In a fast delta robot, pairs of thin rods link three arms to a small platform. Each rod end rides on a ball. This part is that ball with its mount; a cell has 48, so 576 are needed a year.

Measured from the ball's centre:
- The ball is 16 mm and runs dry in an acetal cup bored to 16.06 mm. The cup covers the half that faces away from the mount.
- The mounting face of the aluminium arm or platform is 24 mm away, square to the part's axis, with an M8 thread 17 mm deep.
- The rod swings freely round the axis and tilts up to 40° out of square. Nothing may touch the cup.
- The worst force is 720 N across the axis, at the ball's centre, when a drive gives its peak torque.
- It must be tightened with a narrow spanner and survive millions of dry strokes in a cell that is wiped daily.

Dry running asks for a hard, smooth, rustproof ball, so I use stainless 420: turned and threaded, then hardened, with the ball ground last.

The neck is a compromise. It must be thin for the 40° tilt, yet carry 720 N. At 8 mm, with its fillet, it hides only the last 37° round the ball's back. Its weakest section is 12 mm from the centre, where the stress is 720 × 12 / 50.3 = 172 MPa, modest for hardened 420. A 2 mm fillet joins ball and neck.

Below the neck the shape widens to a collar of 14 mm, which seats on the mounting face at 24 mm. Once tightened, this face takes the bending and spares the thread. Two flats 11 mm apart fit a spanner.

The shank reaches 14 mm into the hole. A relief of 6.2 mm diameter under the collar lets the thread run out, so the collar seats fully. The ball's tip is a flat about 6 mm across.

CAD program (CadQuery, mm):

```python
"""Ball stud."""

import math
import cadquery as cq

BALL_D, BALL_NECK, STUD_REACH, STUD_COLLAR, STUD_COLLAR_T, STUD_FLATS, STUD_THREAD, STUD_THREAD_L = 16, 8, 24, 14, 6, 11, 8, 14


def neck_blend(ball, neck, radius):
    """Where a fillet leaves a ball and where it meets the neck, each as (radius, distance from the ball's centre)."""
    out, far = neck / 2 + radius, ball / 2 + radius
    along = math.sqrt(far**2 - out**2)
    return (out * ball / 2 / far, along * ball / 2 / far), (neck / 2, along)


STUD_RELIEF, STUD_RELIEF_D, STUD_RELIEF_R, STUD_FILLET, BALL_TOP = 2.5, 6.2, 0.5, 2, 7.4
STUD_SHANK = [
    (BALL_NECK / 2, STUD_COLLAR_T + 6 - STUD_REACH), (STUD_COLLAR / 2, STUD_COLLAR_T - 1 - STUD_REACH), (STUD_COLLAR / 2, -STUD_REACH),
    (STUD_RELIEF_D / 2, -STUD_REACH), (STUD_RELIEF_D / 2, -STUD_REACH - STUD_RELIEF), (STUD_THREAD / 2, -STUD_REACH - STUD_RELIEF),
    (STUD_THREAD / 2, 1 - STUD_REACH - STUD_THREAD_L), (STUD_THREAD / 2 - 1, -STUD_REACH - STUD_THREAD_L), (0, -STUD_REACH - STUD_THREAD_L),
]  # fmt: skip

flat = (math.sqrt(BALL_D**2 / 4 - BALL_TOP**2), BALL_TOP)
leaves, meets = ((r, -z) for r, z in neck_blend(BALL_D, BALL_NECK, STUD_FILLET))
ball = (
    cq.Workplane("XZ")
    .moveTo(*flat)
    .threePointArc((BALL_D / 2, 0), leaves)
    .tangentArcPoint(meets, relative=False)
    .polyline([*STUD_SHANK, (0, BALL_TOP)], includeCurrent=True)
    .close()
    .revolve(360, (0, 0, 0), (0, 1, 0))
    .edges("%CIRCLE")
    .filter(lambda e: abs(e.radius() - STUD_RELIEF_D / 2) < 0.01)
    .fillet(STUD_RELIEF_R)
)

side = (STUD_COLLAR + STUD_FLATS / 2) / 2
flats = (
    cq.Workplane("XY", origin=(0, 0, -STUD_REACH))
    .pushPoints([(0, side), (0, -side)])
    .rect(2 * STUD_COLLAR, STUD_COLLAR - STUD_FLATS / 2)
    .extrude(STUD_REACH - BALL_D / 2)
)

result = ball.cut(flats)
```
